Finger protection for a row of four live screw terminals, pushed on from the front after the screws are in. Positions are from the screws' axes and the top of the contact strips, in mm.

- Screws: 10 pitch, heads 5.6 across. A driver must reach them, and loose screws must not fall out.
- Wires: 1 to 2.5 mm², entering from the front, 2.25 either side of each screw.
- Terminal lanes: 7.2 wide, open in front from 4.3 forward of the axes.
- Barriers between lanes: tops at 10.1, with notches 1 deep right across them from 4.3 to 2.05 behind the axes.
- Outer cheeks: grooves from height 6 to 7.4, 38.9 apart at their floors.
- A 12 mm test finger must touch nothing live.
- 400 V, flame-retardant; 200,000 a year.

One moulding covers the row from above and in front. The 1 mm top plate lies on the barriers and has four driver holes of 5.2 mm: wide enough for the blade, but smaller than the 5.6 mm heads, so a loosened screw stays in.

In each lane a finger 6.85 mm wide and 1.4 mm thick hangs down in front to 5.3 mm below the strip. Two notches in it, 4 mm high, let the wires' bared ends in on either side of the screw. They are open towards the barriers, which close them, so each opening is about 2.9 mm wide and far too small for a finger.

To hold it, tabs at both ends run in the cheeks' grooves and stop it from lifting. Three barbs, 0.5 mm deep, drop into the barriers' notches and stop it from sliding out. The plate must flex over the barriers by that half millimetre, so I use unfilled PA6 V0.

The model, in CadQuery:

```python
"""Block guard."""

import cadquery as cq

DRAFT, WALL = 0.5, 2
PLAY = 0.25
MOUTH_PLAY = 0.35
SEAT = 0.05
LANES = (-15, -5, 5, 15)
BARRIERS = (-10, 0, 10)
REACH = 4.3
FIN_H = 10.2
GUARD_W, GUARD_T, FINGER_T, FINGER_H, DRIVER_HOLE = 37.4, 1, 1.4, 5.3, 5.2
WIRE_X, MOUTH_W, MOUTH_H, TAB, TAB_H = 2.25, 3.1, (-0.8, 3.2), 0.65, (6, 7.4)
BARB, BARB_L = 0.5, 2
GUARD_H = FIN_H - 2 * SEAT
AUX_LANE_W = 7.2


def pair(x):
    return -x, x


back, outer = SEAT - REACH, REACH + FINGER_T

guard = (
    cq.Workplane("XY", origin=(0, -(back + outer) / 2, GUARD_H))
    .rect(GUARD_W, outer - back)
    .extrude(GUARD_T, taper=DRAFT)
    .faces(">Z").edges("<Y").fillet(GUARD_T / 2)
    .faces(">Z").workplane(origin=(0, 0, 0))
    .pushPoints([(x, 0) for x in LANES])
    .cskHole(DRIVER_HOLE, DRIVER_HOLE + 2 * PLAY, 90)
)

fingers = (
    cq.Workplane(cq.Plane(origin=(0, -(REACH + outer) / 2, GUARD_H), xDir=(1, 0, 0), normal=(0, 0, -1)))
    .pushPoints([(x, 0) for x in LANES])
    .rect(AUX_LANE_W - MOUTH_PLAY, FINGER_T)
    .extrude(GUARD_H + FINGER_H, taper=DRAFT)
)
mouths = (
    cq.Workplane("XZ")
    .pushPoints([(x + w, sum(MOUTH_H) / 2) for x in LANES for w in pair(WIRE_X)])
    .rect(MOUTH_W, MOUTH_H[1] - MOUTH_H[0])
    .extrude(outer)
)
guard = guard.union(fingers).cut(mouths)

# tabs that run in the cheeks' grooves, and barbs that drop into the barriers' notches
tab_bottom, tab_top = TAB_H[0] + 3 * SEAT, TAB_H[1] - SEAT
tabs = (
    cq.Workplane("XZ", origin=(0, -(REACH + PLAY), 0))
    .pushPoints([(x, (tab_bottom + tab_top) / 2) for x in pair(GUARD_W / 2)])
    .rect(2 * TAB, tab_top - tab_bottom)
    .extrude(outer - SEAT - REACH - PLAY, taper=DRAFT)
)
guard = guard.union(tabs)

barb = (
    cq.Workplane("YZ")
    .polyline([
        (-back, GUARD_H),
        (-(back + BARB_L - BARB), GUARD_H - BARB),
        (-(back + BARB_L), GUARD_H - BARB),
        (-(back + BARB_L), GUARD_H + PLAY),
    ])
    .close()
    .extrude(WALL / 2, both=True)
)
for x in BARRIERS:
    guard = guard.union(barb.translate((x, 0, 0)))

result = guard
```
